This body bends between a robot fork's prongs and houses the torch's twist drive. Datum: wrist centre, y bend axis, tool at −z, mm.
- Bend reducer: Ø70 output, face y −32; M4 at 0°, ±45°, ±135°, 180° on Ø60, heads inward; Ø4 dowel at (0, 30). Fixed housing: Ø98 to y −48, Ø76 to −40.
- Far stub: Ø40 pilot, face y 55, M4 at ±22.5°, ±157.5° on Ø56. Through it, on the bend axis, comes the Ø21.4 mitre gear that drives the parallel shaft.
- Twist reducer: Ø93, z −82 to −63, on a 110 square plate with four M5 at ±45.
- Its gear: Ø56, z −61 to −55; seal 42 × 52 × 4 above.
- Parallel shaft at y 39.2, entered from below: Ø25.6 pinion; bearings 24 × 6 at z −52 and 22 × 7 at z −28, upward; Ø21.4 mitre gear above; keeper with two M3 at x ±17, y 33.5.
- A Ø22 cable passes down z.
- Prongs at y ±58; the far one's rim has a 4 mm zeroing notch at 45°, and this body needs its mate.
- Peaks: 80 N·m about y; 300 N at z −94.
- 400 a year; grease inside.

Two cheeks on a square box: the cheeks take the bend axis, the box takes the twist drive, and the cable drops between them. The gap between the cheeks is about 42 mm. Light weight counts at the end of an arm, so it is A356-T6, sand-cast without a core and milled from four sides.

The body is 110 mm wide, 3 mm clear of each prong. The twist reducer, its gear, its seal and the parallel shaft all sit in bores that open downward, so they share one direction of cutting. The parallel shaft's seats narrow upward from 24 to 22 mm, so it slides in complete with its mitre gear.

The bend reducer's screws face inward from the near cheek, with only about 42 mm in front of them. I drill 7.5 mm ways through the far cheek, so a long key reaches them. At 80 N·m each of the six carries 80 / 0.03 / 6 = 444 N. An M4 tightened to 2.8 N·m holds about 525 N by friction, and the dowel backs them up.

The model, in build123d:

```python
"""Wrist body."""

import math
from functools import cache
from typing import NamedTuple
from build123d import *

AXIS = {"x": Vector(1, 0, 0), "y": Vector(0, 1, 0), "z": Vector(0, 0, 1)}
PITCH = {3: 0.5, 4: 0.7, 5: 0.8, 6: 1.0, 8: 1.25, 10: 1.5, 12: 1.75}
CLEARANCE = {3: 3.4, 4: 4.5, 5: 5.5, 6: 6.6, 8: 9, 10: 11, 12: 13.5}
COUNTERBORE = {3: 6, 4: 7.5, 5: 10, 6: 11, 8: 14, 10: 18, 12: 20}
FIT = 0.04
LEAD = 0.5  # lead-in chamfer
DRAFT = 1.5
NOTCH_WIDE = 4  # takes the zeroing key


def spot(axis, level, at=(0, 0)):
    """The point at a level on an axis; at is (y, z), (x, z) or (x, y) across it."""
    u, v = at
    return Vector({"x": (level, u, v), "y": (u, level, v), "z": (u, v, level)}[axis])


def spots(axis, level, places):
    return tuple(spot(axis, level, at) for at in places)


def polar(radius, angle, at=(0, 0)):
    return at[0] + radius * math.cos(math.radians(angle)), at[1] + radius * math.sin(math.radians(angle))


def grid_of(us, vs):
    return [(u, v) for u in us for v in vs]


def oblong(u0, u1, v0, v1, r):
    """A rectangle with round corners, as the circles of an outline."""
    return [(u0 + r, v0 + r, r), (u1 - r, v0 + r, r), (u1 - r, v1 - r, r), (u0 + r, v1 - r, r)]


class Holes(NamedTuple):
    """Like holes: their mouths, the way in, and size. kind: through, flat, countersunk, reamed (through), tapped (through, port)."""

    at: tuple
    way: Vector
    d: float
    depth: float
    kind: str = "through"

    def moved(self, x=0, y=0, z=0):
        return self._replace(at=tuple(p + Vector(x, y, z) for p in self.at))

    def reversed(self):
        return self._replace(at=tuple(p + self.way * self.depth for p in self.at), way=-self.way)

    @property
    def through(self):
        return self.kind not in ("flat", "reamed", "tapped")

    @property
    def drill(self):
        return round(self.d - PITCH[self.d], 1) if "tapped" in self.kind else self.d - 0.2 * ("reamed" in self.kind)

    @property
    def drill_depth(self):
        return self.depth + {"tapped": 2 * PITCH.get(self.d, 0), "reamed": 1.5}.get(self.kind, 0)

    @property
    def thread(self):
        return 11 if self.kind == "tapped port" else self.depth

    def faced(self, d, stock):
        """The spot faces that these holes start from."""
        return Holes(tuple(p - self.way * stock for p in self.at), self.way, d, stock, "flat")


class Screws(NamedTuple):
    """Like screws: the points under their heads, the way they point, and the thickness that they clamp."""

    name: str
    standard: str
    d: int
    length: int
    at: tuple
    way: Vector
    grip: float

    @property
    def clear(self):
        return Holes(self.at, self.way, CLEARANCE[self.d], self.grip, "countersunk" if self.standard == "ISO10642" else "through")

    @property
    def tapped(self):
        depth = math.ceil(self.length - self.grip + 1.5 * PITCH[self.d])
        return Holes(tuple(p + self.way * self.grip for p in self.at), self.way, self.d, depth, "tapped")

    def tapped_through(self, wall):
        return self.tapped._replace(depth=wall, kind="tapped through")

    def sunk(self, depth):
        return self.clear.faced(COUNTERBORE[self.d], depth)


class Dowel(NamedTuple):
    """A pin that stands half in each of two pieces; way points into the one that it is pressed into. In the other it has play, since a pilot centres the two."""

    d: int
    length: int
    at: Vector
    way: Vector
    play: float = 0.2

    def hole(self, side):
        if side < 0:
            return Holes((self.at,), -self.way, self.d + self.play, self.length / 2 + 1, "flat")
        return Holes((self.at,), self.way, self.d, self.length / 2, "reamed")

    def hole_through(self, side, wall):
        return self.hole(side)._replace(depth=wall, kind="through" if side < 0 else "reamed through")


class Notch(NamedTuple):
    """A zero mark in a rim, from the face at start: with the joint as drawn, a key drops into it and its mate on the next link."""

    axis: str
    angle: float
    floor: float
    start: float
    end: float
    at: tuple = (0, 0)

    @property
    def path(self):
        return [polar(self.floor + out, self.angle, self.at) for out in (14, NOTCH_WIDE / 2)]


class Gear(NamedTuple):
    module: float
    teeth: int
    start: float
    end: float
    shift: float = 0

    @property
    def tip(self):
        return self.module * (self.teeth + 2 + 2 * self.shift)

    @property
    def backlash(self):
        return 0.06 * self.module


class Unit(NamedTuple):
    """A bearing or lip seal: bore, outside, width."""

    bore: float
    d: float
    width: float


X, Y, Z = AXIS.values()
FORK_SIDE, PRONG_INNER = 68, 58
J5_OUTPUT_D = 70
J5_BOSS_D = 98
J5_BOSS = -48
J5_FACE = -32
J5_RIM = -36
WRIST_HALF, WRIST_LOW, WRIST_DECK, WRIST_EARS, WRIST_GAP = 55, -82, -45, -68, 21
NEAR_CHEEK, FAR_CHEEK = (47, J5_RIM), (50, WRIST_HALF)  # radius, outer face
J6_CASE_D = 93
J6_BACK = -63
J6_GEAR, J6_PINION = Gear(0.8, 68, -61, -55), Gear(0.8, 30, -62, -55)
TRANSFER_Y = J6_GEAR.module * (J6_GEAR.teeth + J6_PINION.teeth) / 2
BEVEL_ROOM_D, BEVEL_ROOM_Y, GEAR_ROOM_D, GEAR_ROOM_TOP, PINION_ROOM_D = 40, 26, 86, -52, 26.6
J6_TOP_SEAL, OPENING_TOP = Unit(42, 52, 4), WRIST_DECK + 0.5
LOW_BEARING = Unit(12, 24, 6)
TOP_BEARING = Unit(8, 22, 7)
SHAFT_WAY_TOP = -12
CLIP_Z, TOP_SEAT_D = GEAR_ROOM_TOP + LOW_BEARING.width, TOP_BEARING.d + FIT / 2
KEEPER_THICK = 1.5
KEEPER_EARS = [(x, -5.7, 4.2) for x in (-17, 17)]
RETAINER_LOW = -89
J5_DOWEL = Dowel(4, 10, spot("y", J5_FACE, (0, 30)), Y)
J5_MARKS = Notch("y", 45, 56, FORK_SIDE, PRONG_INNER), Notch("y", 45, 47.5, WRIST_HALF, WRIST_HALF - 6)  # fork, wrist body
J5_OUTPUT_SCREWS = Screws("J5 output screw", "ISO4762", 4, 16, spots("y", -23.5, [polar(30, a) for a in (0, 45, 135, 180, 225, 315)]), -Y, -23.5 - J5_FACE)  # the dowel lies above, the transfer shaft below
ACCESS_HOLES = J5_OUTPUT_SCREWS.sunk(WRIST_HALF - J5_OUTPUT_SCREWS.at[0].Y)  # those screws go in through the far cheek
TRUNNION_SCREWS = Screws("Trunnion screw", "ISO4762", 4, 16, spots("y", 65, [polar(28, a) for a in (22.5, 157.5, 202.5, 337.5)]), -Y, 65 - WRIST_HALF)
KEEPER_SCREWS = Screws("Keeper screw", "ISO7380", 3, 8, spots("z", GEAR_ROOM_TOP - KEEPER_THICK, [(x, TRANSFER_Y + y) for x, y, _ in KEEPER_EARS]), Z, KEEPER_THICK)
RETAINER_SCREWS = Screws("Retainer screw", "ISO4762", 5, 16, spots("z", RETAINER_LOW, grid_of((-45, 45), (-45, 45))), Z, WRIST_LOW - RETAINER_LOW)
WRIST_PORTS = [Holes(spots("z", FAR_CHEEK[0] - 2, [(0, 39)]), -Z, 8, 30, "tapped port"), Holes(spots("y", WRIST_HALF, [(26, -57.5)]), -Y, 8, 24, "tapped port")]
PORT_FACE = (13, 5)


def across(axis, level, at=(0, 0)):
    """The plane square to an axis at a level, with the coordinates of spot()."""
    return Plane(spot(axis, level, at), x_dir=spot(axis, 0, (1, 0)), z_dir=-Y if axis == "y" else AXIS[axis])


def outline(circles, grow=0):
    """The face inside a line that runs anticlockwise round circles (u, v, r); a negative r is a hollow."""
    circles = [(u, v, r + grow) for u, v, r in circles]
    normals = [math.degrees(math.atan2(b[1] - a[1], b[0] - a[0]) - math.acos((a[2] - b[2]) / math.dist(a[:2], b[:2]))) for a, b in zip(circles, circles[1:] + circles[:1])]
    edges = []
    for k, (*centre, r) in enumerate(circles):
        come, go, (*after, r_after) = normals[k - 1], normals[k], circles[(k + 1) % len(circles)]
        turn = (go - come) % 360 if r > 0 else -((come - go) % 360)
        if r:
            edges.append(Edge.make_three_point_arc(*(polar(r, come + turn * part, centre) for part in (0, 0.5, 1))))
        edges.append(Edge.make_line(polar(r, go, centre), polar(r_after, go, after)))
    return Face(Wire(edges))


def polygon(points):
    return Face(Wire.make_polygon([tuple(p) for p in points]))


def slab(axis, shape, start, end, draft=0, grow=0, mode=Mode.ADD):
    """An outline's circles, or a face, extruded from start to end; with draft it narrows toward the end."""
    if draft:
        less = abs(end - start) * math.tan(math.radians(draft))
        return add(Solid.make_loft([(across(axis, level) * outline(shape, g)).outer_wire() for level, g in ((start, grow), (end, grow - less))], ruled=True), mode=mode)
    face = outline(shape, grow) if isinstance(shape, list) else shape
    return extrude(across(axis, start) * face, amount=end - start, dir=AXIS[axis], mode=mode)


def spun(axis, points, at=(0, 0), mode=Mode.ADD):
    """A section of (diameter, level) points, revolved."""
    section = Face(Wire.make_polygon([spot(axis, level, (at[0], at[1] + d / 2)) for d, level in points]))
    return revolve(section, Axis(spot(axis, 0, at), AXIS[axis]), mode=mode)


def bore(axis, d, start, end, at=(0, 0), lead=0):
    """A round seat from its mouth at start, with a lead-in if wanted."""
    step = math.copysign(lead, end - start)
    mouth = [(d + 2 * lead, start), (d, start + step)] if lead else [(d, start)]
    return spun(axis, [(0, start), *mouth, (d, end), (0, end)], at, Mode.SUBTRACT)


def drill(*sets):
    """Cuts each set of Holes; threads are plain, at their major diameter."""
    for holes in sets:
        r, core = holes.d / 2, holes.drill / 2
        side = [(r, 0), (r, holes.thread)]
        if holes.kind == "countersunk":
            head = 1.12 * {v: k for k, v in CLEARANCE.items()}[holes.d]
            side = [(head, 0), (r, head - r), (r, holes.depth)]
        if holes.drill_depth > holes.thread:
            side += [(core, holes.thread), (core, holes.drill_depth)]
        tip = holes.drill_depth + core * math.tan(math.radians(20)) * (holes.kind in ("tapped", "reamed"))
        cutter = Solid.revolve(Face(Wire.make_polygon([(u, 0, v) for u, v in [(0, 0), *side, (0, tip)]])), 360, Axis.Z)
        add([Plane(p, z_dir=holes.way).location * cutter for p in holes.at], mode=Mode.SUBTRACT)


def cut_notch(notch):
    slab(notch.axis, [(*at, NOTCH_WIDE / 2) for at in notch.path], notch.start, notch.end, mode=Mode.SUBTRACT)


@cache
def wrist_outside():
    top, lean = 60, 2
    with BuildPart() as wrist:
        slab("z", oblong(-WRIST_HALF, WRIST_HALF, -WRIST_HALF, WRIST_HALF, 10), WRIST_LOW, WRIST_EARS, DRAFT)
        slab("z", [(u, v, 6) for u, v in ((-30, -48.5), (30, -48.5), (48.5, -30), (48.5, 30), (30, 48.5), (-30, 48.5), (-48.5, 30), (-48.5, -30))], WRIST_EARS - 1, WRIST_DECK, DRAFT)
        for (r, outer), inner, low in ((NEAR_CHEEK, -WRIST_GAP, WRIST_DECK - 2), (FAR_CHEEK, WRIST_GAP + 4, WRIST_LOW)):
            side = math.copysign(1, outer)
            with BuildPart(mode=Mode.PRIVATE) as cheek:
                slab("y", [(-r - 2, low, 0), (r + 2, low, 0), (0, 0, r)], inner, outer + side * lean)
                slab("x", polygon([(inner, low), (outer - lean * (side < 0), low), (outer, top), (inner + side * lean * (top - low) / 100, top)]), -top, top, mode=Mode.INTERSECT)
            add(cheek.part)
        with BuildPart():
            slab("y", [(-19, WRIST_DECK - 3, 6), (19, WRIST_DECK - 3, 6), (0, 0, 23)], WRIST_GAP - 1, WRIST_GAP + 8)
            slab("x", polygon([(WRIST_GAP - 0.3, WRIST_DECK - 10), (WRIST_GAP + 8, WRIST_DECK - 10), (WRIST_GAP + 8, 25), (WRIST_GAP + 1.3, 25)]), -top, top, mode=Mode.INTERSECT)
    return wrist.part


transfer = (0, TRANSFER_Y)
with BuildPart() as wrist:
    add(wrist_outside())
    bore("z", J6_CASE_D, WRIST_LOW, J6_BACK + 0.5, lead=LEAD)
    bore("z", GEAR_ROOM_D, WRIST_LOW, GEAR_ROOM_TOP)
    bore("z", J6_TOP_SEAL.d, GEAR_ROOM_TOP, GEAR_ROOM_TOP + J6_TOP_SEAL.width)
    bore("z", J6_TOP_SEAL.bore + 1, WRIST_LOW, OPENING_TOP)
    bore("z", PINION_ROOM_D, WRIST_LOW, GEAR_ROOM_TOP, transfer)
    bore("z", LOW_BEARING.d, GEAR_ROOM_TOP, CLIP_Z, transfer, LEAD)
    bore("z", TOP_SEAT_D, CLIP_Z, SHAFT_WAY_TOP, transfer, 0.3)
    bore("y", BEVEL_ROOM_D, WRIST_HALF, BEVEL_ROOM_Y, lead=LEAD)
    bore("y", J5_BOSS_D + 4, -WRIST_HALF, J5_BOSS + 2)
    bore("y", J5_OUTPUT_D + 10, J5_RIM - 4, J5_RIM)
    bore("y", J5_OUTPUT_D, J5_RIM, J5_FACE, lead=LEAD)
    drill(RETAINER_SCREWS.tapped, KEEPER_SCREWS.tapped, TRUNNION_SCREWS.tapped, J5_OUTPUT_SCREWS.clear, ACCESS_HOLES, J5_DOWEL.hole(1))
    cut_notch(J5_MARKS[1])
    drill(WRIST_PORTS[0].faced(*PORT_FACE), *WRIST_PORTS)

result = wrist.part
```
